Water head of a three-plunger pump, 5,000 a year: 85 °C water with detergent, 170 bar pulsing, 255 at proof. Origin: middle plunger at the crankcase joint; x across, y forward, z up, in mm.

Plungers of 18 at x 0, ±35 reach y 41.5, with 16 mm washers. Round each: rings 32.94 to y 10, then packing 26 to y 18. Seepage gathers at y 7.5 and must return to the inlet.

M8x50 screws at (±17.5, ±14), (±55.5, ±9), 12 into the crankcase. Below z -22 the crankcase stands back 26 from the joint.

Six valves, 16 across, 15.5 long, seats 4.5 deep. Plugs: inlet M24x1.5, nose 15.5 deep; outlet M20x1, nose 10.5; O-ring glands 25.2 and 21.7, 2.8 deep. Valves must come out without parting the head.

Hoses at either end: G1/2 in, G3/8 out; gauge M8x1 on the outlet. The deck is 56 below. Keep the cost down.

Hot water with detergent rules out bare aluminium, and stainless costs more to forge and cut. I forge the head in brass CW617N and nickel-plate it after machining.

Every passage is a straight drilling. An 8 mm hole from each top pocket runs through the chamber into the inlet pocket, which opens to the front. Galleries of 14 mm for the inlet and 8 mm for the outlet cross the whole head, so either end takes hoses. A 4 mm drilling, leaning 20°, returns the seepage.

The chambers are 21 mm across and 42.5 mm deep, 1 mm beyond the plungers' reach, with a 3 mm radius round the floor. Their domes have a 3 mm wall: about 70 MPa at 170 bar. The edges where drillings cross are sharp and may yield locally at proof, so that must be tested. Every stroke loads them again, and they may also crack by fatigue, which a proof test does not show: the head needs an endurance test at 170 bar, pulsing, as well.

The screw heads sit 38 mm from the joint, which leaves 12 mm of thread for the crankcase.

The part in build123d (millimetres):

```python
"""Manifold. Here the joint is at y = -111, and forward is -y."""

from functools import cache
from math import sqrt
from build123d import *

PITCH = 35
CYLINDERS = (-PITCH, 0, PITCH)
JOINT_Y = -111
BOLTS = [(s * x, t * z) for x, z in ((PITCH / 2, 14), (55.5, 9)) for s in (-1, 1) for t in (-1, 1)]
M8F, M20F, M24F = (8, 1, 7), (20, 1, 19), (24, 1.5, 22.5)
G38, G12 = (16.66, 1.337, 15.25), (20.96, 1.814, 19)  # ISO 228 G3/8 and G1/2
FORGE_STOCK = 1
LEAD = 0.5  # width of the 30 degree taper where a seal, ring or valve enters its bore
STANDING = (Align.CENTER, Align.CENTER, Align.MIN)
FRONT_Y, SEAT_Y, DOME_Y, DOME_D, TOP_Z, PORT_X, INLET_Z = -160, -149, -158, 27, 41, 62, -31
OUT_Y, OUT_Z, IN_Y, IN_Z = -139.5, 25, -119, -33
STEP = Plane((0, IN_Y, 9), (1, 0, 0), (0, 0.04, 1))  # where the forging's parting steps back
BLOCK_Y, SPINE_Y, GAUGE_X, GAUGE_Y, GAUGE_Z = -147.5, -149.5, -19, -153.5, 28.5
BOLT_HOLE, SPOT_D, FACE_EDGE = 8.4, 15, -22
SEAL_BORES, CHAMBER_R = [(33, 10.1), (26, 18), (21, 42.5)], 3  # diameter and depth from the joint; radius round the chamber's floor
SEAL_MOUTHS = [(SEAL_BORES[0][0], 0), (SEAL_BORES[1][0], SEAL_BORES[0][1])]
OUT_SPOT, IN_SPOT, GAUGE_SPOT = 29, 32, 16
OUT_GALLERY, IN_GALLERY, PASSAGE, LEAK_D, LEAK_L, LEAK_LEAN = 8, 14, 8, 4, 15, 20
OUT_TAP, IN_TAP, GAUGE_TAP = (12, 14.1), (14, 16.8), (11, 14)  # G threads as deep as ISO 1179 asks
PORTS = [(G38, OUT_TAP, OUT_GALLERY, OUT_Y, OUT_Z, OUT_SPOT), (G12, IN_TAP, IN_GALLERY, IN_Y, IN_Z, IN_SPOT)]
OUT_POCKET, IN_POCKET = (M20F, 11.5, 26, 18.5), (M24F, 14.5, 31, 22)
GLAND_L = 2.8
GLAND_GAP = 1.6
SEAT_D = 16
SEAT_BORE = 9
SEAT_SHOULDER = 4.5
RETAINER_L = 5
LANTERN_L = 5


def profile(*points, radius=0, at=(), plane=Plane.XZ):
    """A half section through (radius, height) points; those listed in at are rounded."""
    with BuildSketch(plane) as sketch:
        with BuildLine():
            Polyline(*points, close=True)
        make_face()
        if at:
            fillet([sketch.vertices().sort_by_distance(points[i])[0] for i in at], radius)
    return sketch.sketch


def turned(*points, axis=Axis.Z, **rounding):
    return Solid.revolve(profile(*points, **rounding).face(), 360, axis)


def facing(direction, x=0, y=0, z=0):
    """A place whose own z points along an axis of the pump."""
    return Location((x, y, z), {"+X": (0, 90, 0), "-X": (0, -90, 0), "+Y": (-90, 0, 0), "-Y": (90, 0, 0), "+Z": (0, 0, 0), "-Z": (180, 0, 0)}[direction])


def bore(*steps, point=0, corner=0):
    """A stepped hole down from z = 0: (diameter, depth) pairs, and the height of the drill's point or the radius round its floor."""
    tops = [-2, *(depth for _, depth in steps)]
    wall = [p for (d, depth), top in zip(steps, tops) if depth > top for p in ((d / 2, -top), (d / 2, -depth))]
    return turned((0, 2), *wall, (0, -tops[-1] - point), radius=corner, at=[len(wall)] if corner else ())


def tapped(thread, depths, *mouth):
    return bore(*mouth, (thread[0], depths[0]), (thread[2], depths[1]), point=0.18 * thread[2] * (thread[0] < 10))


def lead_in(d, depth=0):
    return turned((0, -depth), (d / 2 + LEAD, -depth), (d / 2 - LEAD, -depth - 2 * LEAD * sqrt(3)), (0, -depth - 2 * LEAD * sqrt(3)))


def cut(tool, places):
    with Locations(*places):
        add(tool, mode=Mode.SUBTRACT)


def drafted(sketch, parting, front, rear, edge=0):
    """A forged prism that narrows to both sides of its parting, with its front edge rounded."""
    face = (Plane.XZ.offset(-parting) * sketch).face()
    prism = Solid.extrude_taper(face, (0, front - parting, 0), 2).fuse(Solid.extrude_taper(-face, (0, rear - parting, 0), 2)).solid()
    return prism.fillet(edge, prism.faces().sort_by(Axis.Y)[0].edges()) if edge else prism


def gallery(y, z, *half, **rounding):
    """A round body across the manifold, from the (x, radius) points of its right half."""
    return Location((0, y, z), (90, 0, 0)) * turned(*half, *[(-x, r) for x, r in half[::-1]], axis=Axis.X, **rounding)


@cache
def manifold_forging():
    """Forged along y; the parting steps from the outlet gallery back to the inlet gallery."""
    rear, top, end, r = JOINT_Y + FORGE_STOCK, TOP_Z + FORGE_STOCK, PORT_X + FORGE_STOCK, DOME_D / 2
    with BuildSketch() as block:
        Rectangle(119, 18)
        Rectangle(2 * PITCH, 36)
        with Locations(*[(x, 0) for x in CYLINDERS]):
            Circle(19.5)
        with Locations(*BOLTS):
            Circle(8)
    with BuildSketch() as sump:
        with Locations((0, INLET_Z - 10.25)):
            Rectangle(2 * PITCH + 40, 20.5)
        with Locations(*[(x, INLET_Z) for x in CYLINDERS]):
            Circle(20)
        fillet(sump.vertices().group_by(Axis.Y)[0], 5)
        fillet([v for v in sump.vertices() if abs(abs(v.X) - PITCH / 2) < 0.1], 2)
    with BuildSketch() as flange:
        RectangleRounded(126, 16, 2)
    with BuildSketch() as webs:
        with Locations((0, INLET_Z / 2)):
            Rectangle(116, 16)
    with BuildPart() as forging:
        # Outlet gallery and valve towers
        add(gallery(OUT_Y, OUT_Z, (PITCH, 9.5), (end - 6, 13.5), (end - 6, 0)))
        with Locations(*[(x, OUT_Y, 8) for x in CYLINDERS]):
            Cone(12.5, 14, top - 8, rotation=(0, 0, 90), align=STANDING)
        fillet(forging.edges(Select.NEW), 2.5)
        with Locations(*[(x, OUT_Y, 0) for x in CYLINDERS]):
            add(turned((0, 29), (15.6, 35.5), (15.6, 37.8), (14.4, 38.6), (14.2, top), (0, top + 2), radius=1, at=[1, 2]))
        for side in ("+X", "-X"):
            add(facing(side, 0, OUT_Y, OUT_Z) * turned((0, end - 8), (12.5, end - 8), (14.5, end - 6), (14.3, end), (0, end + 2), radius=1.5, at=[2, 3]))
        with Locations(facing("+X", 0, OUT_Y, 34)):
            Cylinder(3.2, 2 * PITCH)
        # Cylinder block with its screw bosses and domes; the valleys between them have no blends
        add(drafted(block.sketch, IN_Y, BLOCK_Y, rear).split(STEP, Keep.BOTTOM))
        add(drafted(block.sketch, OUT_Y, BLOCK_Y, rear).split(STEP, Keep.TOP))
        add(drafted(flange.sketch, IN_Y, IN_Y - 1.5, rear - 0.2))
        with Locations(*[facing("-Y", x, BLOCK_Y + 1, z) for x, z in BOLTS]):
            Cone(6.95, 6.8, BLOCK_Y + 1 - SEAT_Y + FORGE_STOCK, align=STANDING)
        with Locations(*[facing("-Y", x, BLOCK_Y) for x in CYLINDERS]):
            h = BLOCK_Y - DOME_Y
            add(turned((0, -1), (r + 3.2, -1), (r + 0.6, 1), (r, h - 1), (r / 2, h), (0, h), radius=3, at=[2, 3]))
        # Inlet valve housings and inlet gallery
        add(drafted(sump.sketch, IN_Y, FRONT_Y - FORGE_STOCK, IN_Y + 4, 2))
        add(gallery(IN_Y, IN_Z, (41, 12.5), (46, 15.5), (end, 15.5), (end + 2, 0), radius=1.5, at=[1, 2, 5, 6]))
        # Ribs and pads
        add(drafted(webs.sketch, IN_Y, IN_Y - 9, rear))
        with Locations(*[(x, SPINE_Y, -20) for x in CYLINDERS]):
            Cone(6.5, 5, 57, rotation=(0, 0, 90), align=STANDING)
        for x in (-PITCH - 18, PITCH + 18):
            add(Solid.make_loft([Wire.make_ellipse(w, h, Plane.XZ.offset(-y).shift_origin((x, y, INLET_Z))) for y, w, h in ((IN_Y - 8, 7, 3), (FRONT_Y + 2, 1.8, 1.6))]))
        for x, y, z, d in ((GAUGE_X, GAUGE_Y - FORGE_STOCK, GAUGE_Z, 14), (0, -156.5, 26, 12)):
            with Locations(facing("-Y", x, OUT_Y, z)):
                Cone(d / 2 + 0.7, d / 2, OUT_Y - y, align=STANDING)
    return forging.part


def valve_pocket(thread, tap_depth, floor, neck):
    gland, step = neck + 2 * GLAND_GAP, floor - SEAT_SHOULDER
    return bore((gland, GLAND_L), (thread[0], tap_depth), (thread[2], step), (SEAT_D, floor)) + [lead_in(gland), lead_in(SEAT_D, step)]


def leak_drilling(x):
    """From between the two water seals down to the inlet gallery."""
    return Location((x, JOINT_Y - RETAINER_L - LANTERN_L / 2, -SEAL_BORES[0][0] / 2), (-LEAK_LEAN, 0, 0))


with BuildPart() as manifold:
    add(manifold_forging())
    with Locations((-PORT_X - 10, FRONT_Y, -60)):
        Box(2 * PORT_X + 20, 70, 60 + TOP_Z, align=Align.MIN, mode=Mode.INTERSECT)
    with Locations((-70, JOINT_Y, FACE_EDGE)):
        Box(140, 10, 50, align=Align.MIN, mode=Mode.SUBTRACT)
    cut(bore(*SEAL_BORES, corner=CHAMBER_R) + [lead_in(*mouth) for mouth in SEAL_MOUTHS], [facing("+Y", x, JOINT_Y) for x in CYLINDERS])
    cut(Solid.make_cylinder(SPOT_D / 2, 15), [facing("-Y", x, SEAT_Y, z) for x, z in BOLTS])
    cut(bore((BOLT_HOLE, 42)), [facing("-Y", x, SEAT_Y, z) for x, z in BOLTS])
    cut(valve_pocket(*OUT_POCKET) + bore((PASSAGE, TOP_Z - INLET_Z)), [Pos(x, OUT_Y, TOP_Z) for x in CYLINDERS])
    cut(valve_pocket(*IN_POCKET) + bore((SEAT_BORE, IN_Y - FRONT_Y)), [facing("-Y", x, FRONT_Y, INLET_Z) for x in CYLINDERS])
    for thread, (depth, drilled), passage, y, z, spot in PORTS:
        ports = [facing("+X", PORT_X, y, z), facing("-X", -PORT_X, y, z)]
        cut(Solid.make_cylinder(spot / 2, 5), ports)
        cut(bore((thread[0], depth), (thread[2], drilled), (passage, PORT_X + 1)), ports)
    cut(Solid.make_cylinder(GAUGE_SPOT / 2, 5) + tapped(M8F, GAUGE_TAP), [facing("-Y", GAUGE_X, GAUGE_Y, GAUGE_Z)])
    cut(bore((LEAK_D, LEAK_L)), [leak_drilling(x) for x in CYLINDERS])

result = manifold.part
```
